Where the motor cable leaves an outdoor switch box, the gap round it must be closed to IP54.

- Cable: round rubber sheath, 13.3 mm across, on the hole's axis.
- Hole: 19 mm, plain, in a plastic wall 2.8 mm thick.
- A clamp inside the box takes the cable's pull. It begins 2.8 mm behind the wall's inner face, and the piece must end before it.
- Outside, the cable swings with the machine and should not bend sharply at the wall.
- It is pushed in from outside by hand, without tools or glue, and must not work out again.
- Yearly need: 50,000.

It has to seal on two diameters at once, so I size the rubber between them. The bore is 12.7 mm on a 13.3 mm sheath, and the neck 19.5 mm in a 19 mm hole. The rubber there is 3.4 mm thick and has 2.85 mm of room, a squeeze of 16%.

13.3 mm is the thinnest sheath that EN 50525-2-21 allows for H07RN-F 5G2.5. The thickest is 17.0 mm, which would leave the rubber only 1 mm of room. So the cable must be ordered with a sheath of 13.3 to 14.0 mm; at 14.0 mm the squeeze is 26%.

EPDM suits the weather and is soft enough to snap in. The inner bead is 21.4 mm across, so it hooks 1.2 mm behind the wall all round. It tapers to the neck's size over 1.4 mm, as a lead for the hand, and ends 2 mm behind the wall, short of the clamp. Outside, a 23 mm flange stops it.

From the flange a sleeve runs out to 14 mm and thins to 1.2 mm at its end. It gives way gradually, so the cable bends over a length and not at the wall's edge.

The compression mould parts at the flange, and the bead strips off the tool.

The model, in OpenSCAD:

```openscad
// Grommet. z = 0 is the wall's outer face, and z points out of the box.

$fn = 96;

DRAFT = 0.6;
WALL = 2.5;
SEAM = 49;
CABLE_D = 13.3;  // H07RN-F 5G2.5, the thinnest that EN 50525-2-21 allows
CABLE_Z = 17;
GROMMET_HOLE = 19;
GROMMET_D = 23;

bore = CABLE_D / 2 - 0.3;
neck = GROMMET_HOLE / 2 + 0.25;
rim = GROMMET_D / 2;
wall = WALL + (SEAM - CABLE_Z) * tan(DRAFT);

// A section of [radius, z], revolved.
module turned(points) {
    rotate_extrude()
        polygon(points);
}

module grommet() {
    turned([
        [bore, -wall - 2], [neck, -wall - 2], [rim - 0.8, -wall - 0.6], [rim - 0.8, -wall], [neck, -wall], [neck, 0],
        [rim, 0], [rim, 2], [neck, 3], [bore + 1.2, 14], [bore, 14]
    ]);
}

grommet();
```
